A tilting prism cell in a telescope needs a part that clamps the prisms and serves as the tail by which the cell is steered. Take the rear face of the prisms as the datum.

The cell's M24 × 0.5 thread runs 3 mm rearward from it. The face is 14.4 mm wide and about 21 mm high, and its 13 mm beam must stay free. Two adjusting screws with flat 3 mm tips press radially 7.8 mm back, 11 mm from the axis, and a 5 mm spring presses with 19 N at 6.8 mm back; the three are 120 degrees apart. A coil spring, 18.6 mm outside and 16.2 mm inside, pushes forward with 15 N from a fixed wall 11 mm back. A fixed 15.7 mm snout reaches through it to 5 mm back. The cell tilts 2 degrees about a point 9.2 mm ahead. Quantity: 6,000 yearly.

One turned piece of anodised 6061-T6 does both jobs: a threaded front that clamps, and a thin tube behind it that is steered.

The tube is 22 mm outside, which puts its surface 11 mm from the axis. Being round, it lets each flat screw tip slide when the other screw moves the tail. Its 20.2 mm bore takes the coil spring with 0.8 mm to spare all round and leaves a 0.9 mm wall.

The spring stands on a floor 1.5 mm thick. The 15.6 mm hole in that floor is smaller than the spring's inside, so every coil end is carried, and wider than the prisms, so the ring bears only on the upper and lower ends of their face, outside the beam.

At 10.4 mm long the tail ends 0.6 mm ahead of the fixed wall. A 2 degree tilt lifts its rim by 11 × tan 2° = 0.4 mm, so it does not touch. A slot across the end, 1.5 mm wide and 1 mm deep, takes the spanner.

The model, in OpenSCAD:

```openscad
// Prism ring.

$fn = 96;

CELL_MOUTH = 24;
CELL_THREAD_L = 3;
TAIL_D = 22;
TAIL_BORE = 20.2;
TAIL_HOLE = 15.6;
TAIL_FLOOR = 1.5;
TAIL_END = 10.4;
TAIL_OUT = [
    [CELL_MOUTH - 0.7, 0],
    [CELL_MOUTH, 0.35],
    [CELL_MOUTH, CELL_THREAD_L],
    [TAIL_D, CELL_THREAD_L],
    [TAIL_D, TAIL_END]
];
TAIL_IN = [
    [TAIL_HOLE, 0],
    [TAIL_HOLE, TAIL_FLOOR],
    [TAIL_BORE, TAIL_FLOOR],
    [TAIL_BORE, TAIL_END]
];
NOTCH = 1.5;
NOTCH_DEPTH = 1;
eps = 0.01;

// The profile that revolves about Z into a turned piece.
module half_section(outside, inside) {
    reversed = [for (i = [len(inside) - 1 : -1 : 0]) inside[i]];
    polygon([for (p = concat(outside, reversed)) [p[0] / 2, p[1]]]);
}

difference() {
    rotate_extrude()
        half_section(TAIL_OUT, TAIL_IN);

    translate([-CELL_MOUTH / 2, -NOTCH / 2, TAIL_END - NOTCH_DEPTH])
        cube([CELL_MOUTH, NOTCH, NOTCH_DEPTH + eps]);
}
```
